Loaded kiln cars roll slowly across the floor to be emptied. They need two tracks, each about 15 m long.

From a track's centreline and the floor:
- rails centred 290 mm to each side, tops 50 mm above the floor;
- wheels 300 mm in diameter with 60 mm treads. Their flanges run inside the rails, reach out to 265 mm from the centreline and hang 20 mm below the rail's top.
- Load: 7.5 kN a wheel, passing every joint.

The rails are bedded in grout along their whole length. Bars come to the shop in 6 m lengths. Each line needs four rail runs; with three lengths to a run that makes 240 pieces a year.

Because grout supports the rail everywhere, it hardly bends, and a plain bar will do in place of a rail profile. I use 40 x 50 mm flat bar standing on its narrow side. The height puts the top at 50 mm and leaves 30 mm under the wheel flange for grout and dirt. The width ends 270 mm from the centreline, 5 mm clear of the flange.

The wheel sets the material. With 7.5 kN on a 40 mm wide line and a 150 mm radius, the contact pressure is 0.418 x √(7500 x 210 000/(40 x 150)) = 214 MPa. S355 stands that without hardening.

Three lengths of 5090 mm make a run of 15.27 m, and each fits a 6 m bar. The ends are sawn square and butt-welded, so that the wheels meet no gap.

CAD program (build123d, mm):

```python
"""Floor rail."""

import math
from collections import namedtuple
from build123d import *

Section = namedtuple("Section", "kind w h wall", defaults=(0, 0))  # bar stock: rect, box, round, tube, channel, angle
SIDES = (-1, 1)
FLOOR_RAIL = Section("rect", 40, 50)
FLOOR_RAIL_L = 5090


def section_sketch(s):
    with BuildSketch(Plane.YZ) as sketch:
        if s.kind in ("round", "tube"):
            Circle(s.w / 2)
            if s.wall:
                Circle(s.w / 2 - s.wall, mode=Mode.SUBTRACT)
        elif s.kind == "box":
            RectangleRounded(s.w, s.h, 2 * s.wall)
            RectangleRounded(s.w - 2 * s.wall, s.h - 2 * s.wall, s.wall, mode=Mode.SUBTRACT)
        elif s.kind == "channel":
            Rectangle(s.w, s.h, align=(Align.CENTER, Align.MIN))
            with Locations((0, s.wall)):
                Rectangle(s.w - 2 * s.wall, s.h, align=(Align.CENTER, Align.MIN), mode=Mode.SUBTRACT)
        elif s.kind == "angle":
            Rectangle(s.w, s.h, align=Align.MIN)
            with Locations((s.wall, s.wall)):
                Rectangle(s.w, s.h, align=Align.MIN, mode=Mode.SUBTRACT)
        else:
            Rectangle(s.w, s.h)
    return sketch.sketch


def stock(section, length, bevels=(0, 0)):
    """A length of bar along x, about the origin; bevels lean its two cuts about y."""
    extrude(section_sketch(section), amount=length / 2 + 2 * section.h * any(bevels), both=True)
    if any(bevels):
        for end, bevel in zip(SIDES, bevels):
            split(bisect_by=Plane((end * length / 2, 0, 0), z_dir=(end, 0, -end * math.tan(math.radians(bevel)))), keep=Keep.BOTTOM)


section = FLOOR_RAIL
length = FLOOR_RAIL_L
bevels = (0, 0)

with BuildPart() as bar:
    stock(section, length, bevels)

result = bar.part
```
